Two short legs hold up the tail of a small drone, so the yearly need is 200,000. Each hangs from a flat nylon underside 16.5 mm above the floor, on a spigot that stands 1.8 mm down from it and narrows from 5.2 × 4.6 mm at its root to 4.8 × 4.3 mm at its end. The leg must reach the floor squarely. In a bad landing the whole aircraft, 1.6 N, may rest on one leg or push its tip sideways. It works outdoors on grass and paving, and every gram shortens the flight.

Mass and knocks decide this piece: a hollow nylon moulding with a 0.65 mm wall. Nylon also welds to the nylon spigot, so the leg needs no screw.

At the top it is 6.6 × 6.0 mm, which leaves an opening of 5.3 × 4.7 mm, 0.05 mm clear of the spigot's root a side. At the spigot's end the hollow is still 4.96 × 4.41 mm, so that goes in too. It tapers to 3.5 × 3.3 mm at the tip, where the bending is least. The taper is over 4° a side, so both core and cavity release easily.

Pushed sideways at the tip, 1.6 N × 16.5 mm = 26 N mm acts on a modulus of about 21 mm³ at the top: 1.2 MPa.

The hollow stops at nine tenths of the length. That leaves 1.65 mm of solid nylon to wear on paving, with its edges rounded by 0.9 mm.

CAD program (CadQuery, mm):

```python
"""Rear leg. z = 0 is the underside that it hangs from, and the floor is at z = -16.5."""

import cadquery as cq

COVER_WALL = 0.65
LEG_LENGTH = 16.5
LEG = ((6.6, 6.0), (3.5, 3.3))  # section at the top and at the tip


def leg_section(depth, z):
    """The leg's rounded section at a height, depth under its skin."""
    w, t = (a + (b - a) * -z / LEG_LENGTH - 2 * depth for a, b in zip(*LEG))
    return (
        cq.Sketch()
        .rect(w, t)
        .vertices()
        .fillet(max(1.3 - depth, 0.4))
        .reset()
        .moved(cq.Location((0, 0, z)))
    )


def leg_body(depth, z0, z1):
    """The leg's taper between two heights along its own axis, depth under its skin."""
    return (
        cq.Workplane("XY")
        .placeSketch(leg_section(depth, z0), leg_section(depth, z1))
        .loft(ruled=True)
    )


result = (
    leg_body(0, -LEG_LENGTH, 0)
    .faces("<Z")
    .edges()
    .fillet(0.9)
    .cut(leg_body(COVER_WALL, -0.9 * LEG_LENGTH, 0))
)
```
